This upper shell closes a toy spaceship car's chassis and carries its canopy and rear wing. Datum: midplane, bow and ground; sizes in mm.

- Chassis rim at z = 23, boat-shaped, 147 x 88. A tongue, 1.2 inside its edge, rises to z = 24.2, with a gap over the motor's socket. Six sockets, 4.7 bore with three flats round a 4.42 circle, tops at z = 22.5, at (±16.5, 26.5), (±30, 77.5), (±34.5, 138).
- Canopy: two 4.4 pegs at x = 0, y = 27 and 79.
- Wing: two tenons, 2.8 x 13, at x = ±15, y = 131.5, with barbs that catch 8.1 below their shoulders.
- Rear axle ends, 2 in diameter, at x = ±31.5, y = 124.6, z = 14: limit their upward travel to 0.25. The chassis's saddles under them end at z = 14.6.
- Nose-wheel pins at y = 18, z = 14 can slide aft in 2.7 channels at x = ±4.65: block these. The channels open upward at y = 20.7, and the crowns of the seats in front of them end at z = 18.5. The wheel reaches z = 28.
- Gearbox screws reach z = 35.2.
- Motor's socket at the stern, x = 16, top z = 22.95: hold it down.
- Deck press: 15 N. The inside must be visible.
- Straight-opening tool; 100,000 a year; no glue.

One transparent ABS moulding can do all of this if everything points up or down. The walls are 1.1 mm. The flanks lean inward by 36 to 42°, so the shell leaves its tool easily, and the portholes are raised domes instead of side holes.

Six hollow posts press into the chassis. Their 2.3 mm bores lessen the sink marks on the deck, and a gusset stiffens each one. Some marks will still show: the bores end 0.6 mm below the 1.1 mm deck, which is thus 1.7 mm thick over them. Beside the bores' ends the posts' walls are 1.4 to 1.5 mm thick, and at the deck the ribs and keepers are up to 1.6 mm, while about 0.7 mm, with bores that run right up to the deck, would keep it clean. The deck's crown at z = 37.6 clears the gearbox screws.

Ribbed keepers hang over the axle ends, 0.25 mm clear, so they touch only under a press by hand. Two more plug the nose-wheel channels and pass a press on to the chassis.

The wing's sleeves are 7.8 mm deep. That leaves 0.3 mm for the barbs to snap out below. Canopy sockets have three flats that bite 0.08 mm on the diameter. The sprue mark sits on a small pip in the middle of the deck, where the canopy covers it.

The model, in FreeCAD:

```python
"""Hull."""

import FreeCAD as App
import Part
from FreeCAD import Vector
from math import asin, cos, pi, radians, sin, sqrt, tan

wall = 1.1
draft = 0.6
round_draft = 0.8
peg_play, peg_bite = 0.2, 0.08  # on the diameter: of a peg in its socket, and of the socket's three flats in the peg
catch_gap = 0.05  # under a keeper
lead_in = 0.3
stations = [
    (0, 0, 36, 20), (9.5, 2, 36, 19), (19.5, 10, 37, 18), (26.2, 20, 38, 16), (33.6, 40, 40, 14),
    (38.2, 60, 41, 12), (41.1, 80, 42, 11), (42.8, 100, 42, 10), (43.7, 120, 42, 9), (44, 143, 42, 8),
]
hull_length = 147
stern_leans = (20, 8)
stern_radius = 4
seam_z = 23
knee_z = 25
crown_y, crown_z = 65, 37.6
camber_radius, sheer_radius = 165, 1800
deck_blend = 2
porthole_count, porthole_first, porthole_pitch, porthole_z = 5, 24.5, 12, 30
porthole_d, porthole_rim, porthole_height = 8, 0.9, 0.8
ridges = [((18, 82), (19.5, 112.5)), ((27.5, 107), (29, 136))]  # front and rear tip
ridge_width, ridge_height, ridge_sunk = 4.6, 2.4, 1.7
plinth_height, plinth_margin = 0.7, 1.4
pip_d, pip_z = 2.4, 38.6  # the sprue is cut off on this pip under the canopy
posts = [(16.5, 26.5, -22), (30, 77.5, -7), (34.5, 138, 0)]
post_d, post_bore = 4.5, 2.3
post_end_z, post_grip = 18.5, 1.5  # inside its socket
web = 1
gusset_z = 26
lens, drop, oval = (0.65, 0), (0.55, 0.2), (0.5, 0)
dome_y, dome_z, dome_size = 56, 36, (33.8, 77.5, 7)  # width, length, height
spine_y, spine_z, spine_size = 52.5, 36.3, (13, 87, 10.4)
fins = [(13, 40), (14.2, 52)]
fin_z, fin_size = 35.3, (5, 20.5, 6.7)
peg_ys = (27, 79)
peg_d = 4.4
peg_boss_d = 6.8
peg_boss_z = 35.3
peg_grip = 1.5
blade_x, blade_y, blade_size = 15, 131.5, (2.8, 16)
tenon_length = 13
tenon_play = 0.1
collar_size, collar_z, sleeve_z = (6, 21), 37.8, 30
slot_size = (blade_size[0] + tenon_play, tenon_length + tenon_play)
wheel_d = 28
axle_z = wheel_d / 2
nose_y = 18
stub_d = 2.5
nose_hub_reach = 3.6
shaft_d = 2
slip_play = 0.1
end_play = 0.3
seat_play = 0.2
saddle_top = 6
rear_saddle_x = 31.5
saddle_play = 0.5  # the axle's ends meet saddles and keepers only when someone leans on the car
keeper_rib, keeper_ease = 2.6, 0.4
cheek_size = (1.4, 10)
cheek_z = 18.5
nose_seat_d = stub_d + seat_play
channel_y, rest_z = nose_y + nose_seat_d, axle_z - nose_seat_d / 2
cheek_x = nose_hub_reach + end_play + cheek_size[0] / 2 + 0.05
motor_y, motor_z = 78.5, 20
outlet_size = (6.4, 11, 5)
ear_y = -5
outlet_at = (16, hull_length, seam_z - catch_gap - outlet_size[2] / 2)
module = 0.5
centre_play = 0.05
pinion_teeth, cluster_teeth, idler_teeth, axle_teeth = 12, (46, 12), 46, 26


def centres(teeth_a, teeth_b):
    return module * (teeth_a + teeth_b) / 2 + centre_play


cluster_at = (centres(pinion_teeth, cluster_teeth[0]), 0)
idler_at = (cluster_at[0] + centres(cluster_teeth[1], idler_teeth), 0)
axle_at = (idler_at[0] + sqrt(centres(idler_teeth, axle_teeth) ** 2 - (motor_z - axle_z) ** 2), axle_z - motor_z)
rear_y = motor_y + axle_at[0]
seat_split = 0.6  # how far above its shaft's axis a bearing is split
sides = (1, -1)


def slope(angle):
    return tan(radians(angle))


def location(x, y, angle=0):
    """A place in plan, turned about Z."""
    return App.Placement(Vector(x, y, 0), App.Rotation(Vector(0, 0, 1), angle))


def polygon(points):
    """A closed wire through points."""
    return Part.makePolygon([*points, points[0]])


def rectangle(width, length, z):
    """A wire centred on the Z axis."""
    x, y = width / 2, length / 2
    return polygon([Vector(-x, -y, z), Vector(x, -y, z), Vector(x, y, z), Vector(-x, y, z)])


def deck_z(x, y):
    """Height of the deck."""
    return crown_z - x**2 / (2 * camber_radius) - (y - crown_y) ** 2 / (2 * sheer_radius)


def hull_spline(points, steps):
    """A cubic spline that passes points at the parameters steps. It starts along -Y and ends along +Y, at unit speed."""
    last = len(points) - 1
    gaps = [b - a for a, b in zip(steps, steps[1:])]
    rates = [(q - p) * (1 / gap) for p, q, gap in zip(points, points[1:], gaps)]
    speeds = [Vector(0, -1, 0)] + [Vector(rate) for rate in rates[1:]] + [Vector(0, 1, 0)]
    # Relax the inner speeds until the curvature is continuous
    for _ in range(60):
        for i in range(1, last):
            a, b = gaps[i - 1], gaps[i]
            pull = (rates[i - 1] * 3 - speeds[i - 1]) * b + (rates[i] * 3 - speeds[i + 1]) * a
            speeds[i] = pull * (0.5 / (a + b))
    poles = [points[0], points[0] + speeds[0] * (gaps[0] / 3)]
    for i in range(1, last):
        a, b = gaps[i - 1], gaps[i]
        poles.append(points[i] + (speeds[i] * (a + b) + (speeds[i + 1] - rates[i] * 3) * a) * (1 / 3))
    poles += [points[-1] - speeds[-1] * (gaps[-1] / 3), points[-1]]
    curve = Part.BSplineCurve()
    curve.buildFromPolesMultsKnots(poles, [4] + [1] * (last - 1) + [4], steps, False, 3)
    return curve.toShape()


def hull_outline(z, inset):
    """The boat's plan at height z. inset(flank lean, side lean) is how far it lies inside the seam."""
    half = [(Vector(x, y, z), inset(flank, side)) for x, y, flank, side in stations]
    around = [(Vector(-p.x, p.y, z), d) for p, d in half[:0:-1]] + half
    steps = [0.0]
    for (a, _), (b, _) in zip(around, around[1:]):
        steps.append(steps[-1] + (b - a).Length)
    seam = hull_spline([p for p, _ in around], steps)
    points = [p + Vector(0, 0, 1).cross(seam.tangentAt(step)) * d for (p, d), step in zip(around, steps)]
    stern_y = hull_length - inset(*stern_leans)
    corner_x = points[-1].x
    points[0], points[-1] = (Vector(side * corner_x, stern_y - stern_radius, z) for side in (-1, 1))
    right, left = (Vector(side * (corner_x - stern_radius), stern_y, z) for side in sides)
    bevel = stern_radius * (1 - sqrt(0.5))
    right_mid, left_mid = (Vector(side * (corner_x - bevel), stern_y - bevel, z) for side in sides)
    return Part.Wire([
        hull_spline(points, steps),
        Part.Arc(points[-1], right_mid, right).toShape(),
        Part.makeLine(right, left),
        Part.Arc(left, left_mid, points[0]).toShape(),
    ])


def under_deck(lift):
    """All that lies under the cambered deck, raised by lift."""
    half, reach, depth = 70, 110, 60
    sections = []
    for y in (crown_y - reach, crown_y, crown_y + reach):
        edge, crown = deck_z(half, y) + lift, deck_z(0, y) + lift
        left, right = Vector(-half, y, edge), Vector(half, y, edge)
        camber = Part.BezierCurve()
        camber.setPoles([left, Vector(0, y, 2 * crown - edge), right])
        below = Part.makePolygon([right, Vector(half, y, edge - depth), Vector(-half, y, edge - depth), left])
        sections.append(Part.Wire([camber.toShape(), *below.Edges]))
    return Part.makeLoft(sections, True, False, False, 8)


def fullness(profile, t):
    """A blister's part of its full width and height at t, which runs along it from -1 to 1."""
    power, skew = profile
    return (1 - t**2) ** power * (1 - skew * t)


def blister_rows(profile):
    """Each row's place along a blister, and its fullness."""
    places = [-0.995 * cos(pi * k / 10) for k in range(11)]
    return [(t, fullness(profile, t)) for t in places]


def blister_outline(profile, width, length):
    """The plan of a blister, lying along Y."""
    flank = [(r * width / 2, t * length / 2) for t, r in blister_rows(profile)[1:-1]]
    around = [(0, -length / 2), *flank, (0, length / 2), *[(-x, y) for x, y in flank[::-1]]]
    curve = Part.BSplineCurve()
    curve.interpolate(Points=[Vector(x, y, 0) for x, y in around], PeriodicFlag=True)
    return Part.Face(Part.Wire([curve.toShape()]))


def blister(profile, size, inset):
    """A streamlined bulge along Y, inset inside its full size (width, length, height)."""
    half, reach, height = size[0] / 2 - inset, size[1] / 2 - 1.8 * inset, size[2] - inset
    arch = [(cos(pi * k / 8), sin(pi * k / 8)) for k in range(9)]
    sections = []
    for t, r in blister_rows(profile):
        y = t * reach
        curve = Part.BSplineCurve()
        curve.interpolate(
            Points=[Vector(u * r * half, y, v * r * height) for u, v in arch],
            Parameters=[float(k) for k in range(9)],
        )
        base = Part.makeLine(Vector(-r * half, y, 0), Vector(r * half, y, 0))
        sections.append(Part.Wire([curve.toShape(), base]))
    return Part.makeLoft(sections, True, False, False, 8)


def canopy_blisters():
    """Profile, size and place of the dome, the spine and the four fins."""
    across = App.Rotation(Vector(0, 0, 1), 90)
    return [
        (lens, dome_size, App.Placement(Vector(0, dome_y, dome_z), App.Rotation())),
        (drop, spine_size, App.Placement(Vector(0, spine_y, spine_z), App.Rotation())),
        *[(oval, fin_size, App.Placement(Vector(side * x, y, fin_z), across)) for x, y in fins for side in sides],
    ]


def drafted_rib(place, size, tip_z, root_z):
    """A flat rib that thins toward its tip. size is (thickness, length) at the tip."""
    grow = 2 * abs(root_z - tip_z) * slope(draft)
    sections = [rectangle(size[0], size[1], tip_z), rectangle(size[0] + grow, size[1] + grow, root_z)]
    return Part.makeLoft(sections, True, True).transformed(place.toMatrix())


def lengthwise(x, front, rear, thickness, tip_z, root_z):
    """A wall that runs fore and aft."""
    return drafted_rib(location(x, (front + rear) / 2), (thickness, rear - front), tip_z, root_z)


def crosswise(y, start, end, thickness, tip_z, root_z):
    """A wall that runs across the car."""
    return drafted_rib(location((start + end) / 2, y, 90), (thickness, abs(end - start)), tip_z, root_z)


def flared_slot(place, size, foot_z, mouth_z):
    """A drafted slot with a lead-in along its sides. size is (width, length) under the lead-in."""
    narrower = 2 * (mouth_z - foot_z) * slope(draft)
    sections = [
        rectangle(size[0] + wider, size[1] + longer, z)
        for z, wider, longer in ((foot_z, -narrower, -narrower), (mouth_z - 2 * lead_in, 0, 0), (mouth_z, 2 * lead_in, 0))
    ]
    return Part.makeLoft(sections, True, True).transformed(place.toMatrix())


def turned(profile, at=(0, 0)):
    """A round feature about a vertical axis, from (diameter, z) pairs."""
    points = [(0, profile[0][1]), *[(d / 2, z) for d, z in profile], (0, profile[-1][1])]
    face = Part.Face(polygon([Vector(x, 0, z) for x, z in points]))
    return face.revolve(Vector(0, 0, 0), Vector(0, 0, 1), 360).translated(Vector(at[0], at[1], 0))


def opened(d, length):
    """A diameter after a length of draft."""
    return d + 2 * length * slope(round_draft)


def grip_bore(d, low, grip_z, mouth_z):
    """A socket's bore for a peg of diameter d. Three flats bite into the peg from low to grip_z, and lead it in above."""
    room = d + peg_play
    sections = []
    for z, across in ((low, d - peg_bite), (grip_z, d - peg_bite), (mouth_z, room + 3 * lead_in)):
        # The corners lie twice as far out as the flats
        sections.append(polygon([Vector(across * cos(radians(a)), across * sin(radians(a)), z) for a in (90, 210, 330)]))
    flats = Part.makeLoft(sections, True, True)
    return flats.common(turned([(room, low), (opened(room, mouth_z - low), mouth_z - lead_in), (room + 2 * lead_in, mouth_z)]))


def hull_shape(inset):
    """Band, flanks and deck, inset inside the outer skin. An inner shape runs on below the seam."""
    low_z, top_z = (seam_z - 10 if inset else seam_z), crown_z + 1
    bend_z = knee_z - inset * slope(20)
    band = lambda z: inset + (z - seam_z) * slope(1.5)
    flank = lambda lean, _: band(knee_z) - inset + inset / cos(radians(lean)) + (top_z - knee_z) * slope(lean)
    sections = [hull_outline(low_z, lambda *_: band(low_z)), hull_outline(bend_z, lambda *_: band(bend_z)), hull_outline(top_z, flank)]
    shape = Part.makeLoft(sections, True, True).common(under_deck(-inset)).Solids[0]
    if not inset:
        deck = max(shape.Faces, key=lambda face: face.CenterOfMass.z)
        shape = shape.makeFillet(deck_blend, deck.Edges)
    return shape


def porthole_places(skin):
    """Each porthole's middle on the flank, facing outward."""
    places = []
    for k in range(porthole_count):
        y = porthole_first + k * porthole_pitch
        ray = Part.makeLine(Vector(hull_length, y, porthole_z), Vector(0, y, porthole_z))
        point = max((v.Point for v in ray.common(skin).Vertexes), key=lambda p: p.x)
        flank = min(skin.Faces, key=lambda face: face.distToShape(Part.Vertex(point))[0])
        normal = flank.normalAt(*flank.Surface.parameter(point))
        for side in sides:
            outward = App.Rotation(Vector(0, 0, 1), Vector(side * normal.x, normal.y, normal.z))
            places.append(App.Placement(Vector(side * point.x, point.y, point.z), outward))
    return places


def porthole():
    """A domed pane in a raised frame. The frame's flanks lean less than the hull, so that it leaves the mould."""
    radius, rise, sunk = porthole_d / 2, slope(35), wall / 2
    crest = (radius - porthole_rim, porthole_rim * rise)
    pane = (crest[0] - 0.55, crest[1] - 0.55 * rise)
    fall = porthole_height - pane[1]
    dome_radius = (pane[0] ** 2 + fall**2) / (2 * fall)
    half_angle = asin(pane[0] / dome_radius) / 2
    middle = (dome_radius * sin(half_angle), porthole_height - dome_radius * (1 - cos(half_angle)))
    outline = [(0, porthole_height), (0, -sunk), (radius + sunk / rise, -sunk), crest, pane]
    points = [Vector(x, 0, z) for x, z in outline]
    dome = Part.Arc(points[-1], Vector(middle[0], 0, middle[1]), points[0]).toShape()
    face = Part.Face(Part.Wire([*Part.makePolygon(points).Edges, dome]))
    return face.revolve(Vector(0, 0, 0), Vector(0, 0, 1), 360)


def canopy_plate(margin, lift):
    """The canopy's plan, grown by margin, from under the deck up to lift above it."""
    plates = []
    for profile, (width, length, _), place in canopy_blisters():
        flat = App.Placement(Vector(place.Base.x, place.Base.y, crown_z - 4), place.Rotation)
        outline = blister_outline(profile, width + 2 * margin, length + 2 * margin)
        plates.append(outline.transformed(flat.toMatrix()).extrude(Vector(0, 0, 6)))
    return plates[0].multiFuse(plates[1:]).common(under_deck(lift))


def hull_form(inset):
    """The hull's skin with portholes, ridges and the canopy's plinth, inset inside the outside."""
    skin = hull_shape(inset)
    form = skin.fuse(canopy_plate(plinth_margin - inset, plinth_height - inset))
    details = [deck_ridge(side, ends, inset) for side in sides for ends in ridges]
    if not inset:
        details += [porthole().transformed(place.toMatrix()) for place in porthole_places(skin)]
    return form.multiFuse(details)


def deck_ridge(side, ends, inset):
    """Its hollow is drawn in further than the deck's, since the pointed ends would run thin."""
    front, rear = (Vector(side * x, y, deck_z(x, y) - ridge_sunk) for x, y in ends)
    way = rear - front
    across = way.cross(Vector(0, 0, 1))
    place = App.Placement((front + rear) * 0.5, App.Rotation(across, way, across.cross(way), "ZXY"))
    ridge = blister(lens, (ridge_width, way.Length + 5, ridge_height + ridge_sunk), 1.2 * inset)
    return ridge.transformed(place.toMatrix())


def gusset_place(side, x, y, bearing, reach):
    """A rib that runs outboard from a post."""
    return location(side * x, y, 90 + side * bearing) * location(0, -side * reach / 2)


def post_places():
    return [(side * x, y) for x, y, _ in posts for side in sides]


def post(x, y, top_z):
    """A post, whose straight end is pressed into the chassis."""
    neck_z = post_end_z + lead_in + post_grip
    return turned([(post_d - 2 * lead_in, post_end_z), (post_d, post_end_z + lead_in), (post_d, neck_z), (opened(post_d, top_z - neck_z), top_z)], (x, y))


def nose_keeper(side, top_z):
    """Stands on a nose seat's crown, and its ribbed tongue plugs the channel behind the seat."""
    tip_z, foot_z = rest_z + lead_in, cheek_z + catch_gap
    half = (nose_seat_d - slip_play) / 2
    front, face, rear = nose_y - half, channel_y - half, channel_y + half
    keeper = lengthwise(side * cheek_x, front, rear, wall, tip_z, top_z)
    notch = [(front - 1, tip_z), (face, tip_z), (face - (foot_z - tip_z) * slope(draft), foot_z), (front - 1, foot_z)]
    notch_face = Part.Face(polygon([Vector(side * cheek_x - wall, y, z) for y, z in notch]))
    keeper = keeper.cut(notch_face.extrude(Vector(2 * wall, 0, 0)))
    return keeper.fuse(crosswise(channel_y, side * cheek_x, side * (cheek_x + keeper_rib), web, axle_z, top_z))


def rear_keeper(side, top_z):
    """A column of T section over an end of the axle. Its arc is flatter than the saddle's, so that it can't pinch."""
    x, tip_z = side * rear_saddle_x, axle_z + seat_split + catch_gap
    keeper = drafted_rib(location(x, rear_y), (wall, saddle_top - 1), tip_z, top_z)
    keeper = keeper.fuse(crosswise(rear_y, x, x + side * keeper_rib, wall, tip_z, top_z))
    start = Vector(x - 1.5 * keeper_rib, rear_y, axle_z - keeper_ease)
    return keeper.cut(Part.makeCylinder((shaft_d + saddle_play) / 2 + keeper_ease, 3 * keeper_rib, start, Vector(1, 0, 0)))


top_z, reach = crown_z + 2, 14
fittings = []
# Six hollow posts with their gussets
for side in sides:
    for x, y, bearing in posts:
        fittings += [post(side * x, y, top_z), drafted_rib(gusset_place(side, x, y, bearing, reach), (wall, reach), gusset_z, top_z)]
# Keepers lead a push on the deck straight to the wheels; the front pair is bridged, and webs tie the rear pair to the flanks
fittings += [keeper(side, top_z) for keeper in (nose_keeper, rear_keeper) for side in sides]
fittings.append(crosswise(nose_y, -cheek_x, cheek_x, web, wheel_d + 1.5, top_z))
fittings += [drafted_rib(gusset_place(side, rear_saddle_x, rear_y, 0, reach), (wall, reach), gusset_z, top_z) for side in sides]
# Sockets for the canopy, sleeves for the wing, and a rib that holds the motor's socket down
fittings += [turned([(peg_boss_d, peg_boss_z), (opened(peg_boss_d, top_z - peg_boss_z), top_z)], (0, y)) for y in peg_ys]
fittings += [drafted_rib(location(side * blade_x, blade_y), [size + 2 * web for size in slot_size], sleeve_z, top_z) for side in sides]
fittings.append(lengthwise(outlet_at[0], hull_length + ear_y - 1, hull_length, web, seam_z, top_z))
fittings = fittings[0].multiFuse(fittings[1:]).common(hull_form(wall / 2))
bores = []
for x, y in post_places():
    end_z = deck_z(x, y) - wall - 0.6
    bores.append(turned([(post_bore, post_end_z), (opened(post_bore, post_end_z - end_z), end_z)], (x, y)))
fittings = fittings.cut(bores)
# Collars round the wing's blades
collars = []
for side in sides:
    sections = []
    for z, grow in ((sleeve_z, 0.5), (collar_z, 0)):
        centre = Vector(side * blade_x, blade_y, z)
        along, across = Vector(0, collar_size[1] / 2 + grow, 0), Vector(collar_size[0] / 2 + grow, 0, 0)
        sections.append(Part.Wire([Part.Ellipse(centre + along, centre + across, centre).toShape()]))
    collars.append(Part.makeLoft(sections, True, True).cut(under_deck(-wall / 4)))
hull = hull_form(0).cut(hull_form(wall))
hull = hull.multiFuse([fittings, *collars, turned([(pip_d + 0.2, crown_z), (pip_d, pip_z)], (0, crown_y))])
openings = [flared_slot(location(side * blade_x, blade_y), slot_size, sleeve_z, collar_z) for side in sides]
for y in peg_ys:
    mouth_z = deck_z(0, y) + plinth_height + 0.1
    openings.append(grip_bore(peg_d, peg_boss_z, peg_boss_z + peg_grip, mouth_z).translated(Vector(0, y, 0)))

result = hull.cut(openings).removeSplitter()
Part.show(result)
```
